Design the upper half of the pod that joins a drone's motor to its arm; 1,800 are needed a year, for outdoor use in the wet. From the rotor's axis, with x outward and z up from the arm tube's axis, the 30 mm tube ends at x = -40 and has a 3.1 mm hole in its top at x = -50, the 69.4 mm motor stands at z = 8 with four M3 threads on a 30 mm circle, at 45° to x, and a 22 mm recess, and a wave spring 17.5 × 21.8 mm must be carried at z = 9.7 under the motor's lower bearing. Inside the spring turns the shaft's end, 13 mm wide, which reaches down to z = 7.3. The lower half meets this one at z = 0, holds a controller whose plug reaches z = 3 and a lamp out to x = 50, and takes screws at (21, ±23) and (-89 and -80, ±20.5); the motor's leads and a 9 × 18 mm plug pass up at (-15, -21), and the motor lifts with 110 N and turns with 3.5 N m.

A thin shell with a tube seat, bosses and an opening would take long to mill. At 1,800 a year I die-cast it in A380, with drafted walls, and drill and tap the holes in a jig.

The pod is a 36 mm radius drawn out to a nose over the lamp. Its walls are 2 mm and the floor under the motor is 3 mm, which leaves 5 mm of height inside for the plug at z = 3. An 11 × 19 mm window passes that plug.

A raised ring on top does two jobs: it centres the motor in its 22 mm recess, and its end at z = 9.7 carries the wave spring.

The collar seats the tube from x = -95 to -40. There the parting face stands back 0.3 mm, so the four screws squeeze the tube before the halves touch. A tapped hole at x = -50 takes a screw that pegs the tube. Thirteen ribs cross the collar.

The part in FreeCAD (millimetres):

```python
"""Motor mount."""

from math import atan2, cos, degrees, radians, sin, sqrt, tan
import FreeCAD as App
import Part
from FreeCAD import Vector

TUBE_D = 30
M3_CLEAR = 3.4
SOCKET_D = 35
RIB_H = 19
POD_R = 36
POD_TOP = 8
POD_WALL = 2
POD_FLOOR = 3
POD_DRAFT = 5
NOSE_X, NOSE_W, COLLAR_X, TUBE_END, POD_GAP = 48, 29, -95, -40, 0.3
FIN_X, FIN_PITCH, FIN_COUNT, FIN_W, FIN_T = -92, 4.4, 13, 43, 2.4
EAR_FINS, EAR_FIN_W, NECK_FINS = 5, 34, 2  # the first fins are short, beside the screws; the last run over the neck
POD_PEG, POD_EAR_H = -50, 6
GATE_W, GATE_H = 10, 2.8  # the land where the casting's gate is trimmed
COLLAR_SCREWS = [(x, y) for x in (-89, -80) for y in (-20.5, 20.5)]
NOSE_SCREWS = [(21, -23), (21, 23)]
PHASE_AT = (-15, -21)
PHASE_WINDOW = (11, 19)
BEARING_OD = 22
BEARING_Z = (11, 29)
WAVE_SIZE = (17.5, 21.8, 1.3)  # as fitted; 2.4 high when free
FOOT_CIRCLE = 30
UP = Vector(0, 0, 1)
XZ = App.Rotation(Vector(1, 0, 0), 90)
YZ = App.Rotation(Vector(1, 1, 1), 120)


def swung(point, angle):
    c, s = cos(radians(angle)), sin(radians(angle))
    return point[0] * c - point[1] * s, point[0] * s + point[1] * c


def mirrored(half):
    return [*half, *[(-x, y) for x, y in half[::-1]]]


def shifted(points, inset):
    """A polygon, anticlockwise, with each side moved in by inset."""
    if sum(a[0] * b[1] - a[1] * b[0] for a, b in zip(points, points[1:] + points[:1])) < 0:
        points = points[::-1]
    out = []
    for a, b, c in zip(points[-1:] + points, points, points[1:] + points[:1]):
        u = Vector(b[0] - a[0], b[1] - a[1], 0).normalize()
        v = Vector(c[0] - b[0], c[1] - b[1], 0).normalize()
        way = Vector(-u.y - v.y, u.x + v.x, 0) * (1 / (1 + u.dot(v)))
        out.append((b[0] + way.x * inset, b[1] + way.y * inset))
    return out


def oblong(x0, x1, y0, y1):
    return [(x0, y0), (x1, y0), (x1, y1), (x0, y1)]


def polygon_face(corners):
    return Part.Face(Part.makePolygon([*corners, corners[0]]))


def faceted(lower, upper, z0, z1):
    """The flat-sided solid between two polygons with as many corners."""
    first = [Vector(x, y, z0) for x, y in lower]
    last = [Vector(x, y, z1) for x, y in upper]
    sides = zip(first, first[1:] + first[:1], last[1:] + last[:1], last)
    return Part.Solid(Part.Shell([polygon_face(corners) for corners in (first[::-1], last, *sides)]))


def drafted(points, z0, z1, angle):
    """A polygon's prism from z0 to z1 whose sides lean in by angle."""
    return faceted(shifted(points, 0), shifted(points, abs(z1 - z0) * tan(radians(angle))), z0, z1)


def prism(plane, points, length=900):
    corners = [plane.multVec(Vector(x, y, -length / 2)) for x, y in points]
    return polygon_face(corners).extrude(plane.multVec(Vector(0, 0, length)))


def rod(start, end, d):
    way = Vector(*end) - Vector(*start)
    return Part.makeCylinder(d / 2, way.Length, Vector(*start), way)


def rounded_wire(width, length, r, z):
    x, y = width / 2 - r, length / 2 - r
    centres = [(x, y), (-x, y), (-x, -y), (x, -y)]
    arcs = [Part.makeCircle(r, Vector(*c, z), UP, 90 * i, 90 * i + 90) for i, c in enumerate(centres)]
    edges = []
    for a, b in zip(arcs, arcs[1:] + arcs[:1]):
        edges += [a, Part.makeLine(a.valueAt(a.LastParameter), b.valueAt(b.FirstParameter))]
    return Part.Wire(edges)


def rounded_block(width, length, r, z0, z1, angle):
    """A rounded rectangle's prism from z0 to z1 whose sides lean in by angle."""
    lean = abs(z1 - z0) * tan(radians(angle))
    first = rounded_wire(width, length, r, z0)
    last = rounded_wire(width - 2 * lean, length - 2 * lean, r - lean, z1)
    return Part.makeLoft([first, last], True, True)


def pod_block(inset, height):
    """The drafted pod: from above, a circle drawn out to the lamp's nose."""
    r, nose = POD_R - inset, (NOSE_X - inset, NOSE_W / 2 - inset * 0.55)
    far = nose[0] ** 2 + nose[1] ** 2
    along, aside = r * r / far, r * sqrt(far - r * r) / far
    touch = (along * nose[0] - aside * nose[1], along * nose[1] + aside * nose[0])
    lean = height * tan(radians(POD_DRAFT))
    lower = [(touch[0], -touch[1]), (nose[0], -nose[1]), nose, touch]
    upper = shifted(lower, lean)
    end = (touch[0] * (r - lean) / r, touch[1] * (r - lean) / r)
    upper[0], upper[3] = (end[0], -end[1]), end
    front = faceted([(0, 0), *lower], [(0, 0), *upper], 0, height)
    angle = degrees(atan2(touch[1], touch[0]))
    back = Part.makeCone(r, r - lean, height, Vector(0, 0, 0), UP, 360 - 2 * angle)
    back.rotate(Vector(0, 0, 0), UP, angle)
    return front.fuse(back).removeSplitter()


def pod_room(depth, channel):
    """What the core forms in either half, drawn upward: the controller's room, the tube's seat and the way for the leads."""
    room = pod_block(POD_WALL, depth)
    seat = rod((COLLAR_X - 5, 0, 0), (TUBE_END + 2, 0, 0), TUBE_D).common(
        drafted(oblong(COLLAR_X - 9, TUBE_END + 0.8, -20, 20), 0, 20, 3))
    leads = drafted(oblong(TUBE_END - 4, -24, -11, 11), 0, channel, 5)
    return room.multiFuse([seat, leads]).removeSplitter()


def pod_half(height, fin_height, collar_end):
    """The outside of either half, drawn upward from the parting: pod, finned collar and ears."""
    pod = pod_block(0, height)
    fins = [FIN_X + i * FIN_PITCH for i in range(FIN_COUNT)]
    spine = prism(YZ, mirrored([(7, 12), (6, RIB_H)])).common(
        drafted(oblong(COLLAR_X - 1, fins[-NECK_FINS - 1] + FIN_T / 2 + 0.6, -25, 25), 0, 25, 2))
    collar = rod((COLLAR_X - 1, 0, 0), (-25, 0, 0), SOCKET_D).fuse(spine).common(
        drafted(oblong(COLLAR_X, collar_end, -25, 25), 0, 25, 2))
    added = [
        collar,
        drafted(oblong(-GATE_W / 2, GATE_W / 2, -POD_R - 0.1, POD_R + 0.1), 0, GATE_H, 1.5),
        drafted(oblong(-POD_R - 2, -26, -17, 17), 0, min(height, 14) - 0.5, 14),
    ]
    for i, x in enumerate(fins):
        width, high = EAR_FIN_W if i < EAR_FINS else FIN_W, fin_height + (1.5 if i >= FIN_COUNT - NECK_FINS else 0)
        shoulders = prism(YZ, mirrored([(FIN_W / 2 + 1, -1), (FIN_W / 2 + 1, high - 10), (13, high)]))
        fin = drafted(oblong(x - FIN_T / 2, x + FIN_T / 2, -width / 2, width / 2), 0, RIB_H + 1, 1.5)
        added.append(fin.common(shoulders))
    ears = rounded_block(18, 50, 4, 0, POD_EAR_H, 3)
    ears.translate(Vector(sum(p[0] for p in COLLAR_SCREWS) / 4, 0, 0))
    added.append(ears)
    # the collars stand apart, so that their screws squeeze the tube
    gap = Part.makeBox(70, 60, POD_GAP, Vector(TUBE_END + 3 - 70, -30, 0))
    return pod.multiFuse(added).removeSplitter().cut(gap)


FOOT_SCREWS = [swung((FOOT_CIRCLE / 2, 0), 45 + 90 * i) for i in range(4)]
PILOT_TOP, PILOT_BORE = BEARING_Z[0] - WAVE_SIZE[2], 17
PHASE = App.Placement(Vector(*PHASE_AT, 0), App.Rotation(UP, degrees(atan2(*PHASE_AT[::-1]))))  # x points away from the shaft


def mount_room():
    visor = [(POD_R - 2, POD_TOP - POD_FLOOR + 0.4), (NOSE_X - 2, 0.6), (NOSE_X + 2, 0.6), (NOSE_X + 2, 12), (POD_R - 2, 12)]
    return pod_room(POD_TOP - POD_FLOOR, POD_TOP - POD_FLOOR - 0.5).cut(prism(XZ, visor))


def phase_window():
    window = rounded_block(*PHASE_WINDOW, 3, POD_TOP, POD_TOP - POD_FLOOR - 0.5, -3)
    return window.transformed(PHASE.toMatrix())


def mount_casting():
    body = pod_half(POD_TOP, RIB_H - 1.5, 0.5 - POD_R)
    body = body.cut(prism(XZ, [(POD_R - 1, POD_TOP), (NOSE_X + 2, 2), (NOSE_X + 2, 12), (POD_R - 1, 12)]))
    body = body.cut(mount_room()).removeSplitter()
    bosses = [Part.makeCone(3.4, 3.7, POD_TOP - 1, Vector(x, y, 0)) for x, y in NOSE_SCREWS]
    # the pilot centres the motor and carries the bearings' wave spring
    pilot = Part.makeCone(BEARING_OD / 2 - 0.1, BEARING_OD / 2 - 0.25, PILOT_TOP - POD_TOP, Vector(0, 0, POD_TOP))
    body = body.multiFuse([*bosses, pilot]).removeSplitter()
    body = body.cut(Part.makeCone(PILOT_BORE / 2 + 0.6, PILOT_BORE / 2, PILOT_TOP))
    return body.cut(phase_window()).removeSplitter()


part = mount_casting()
for points, d in ((COLLAR_SCREWS + FOOT_SCREWS, M3_CLEAR), (NOSE_SCREWS + [(POD_PEG, 0)], 3)):
    for x, y in points:
        part = part.cut(Part.makeCylinder(d / 2, RIB_H, Vector(x, y, 0)))

result = part.removeSplitter()
Part.show(result)
```
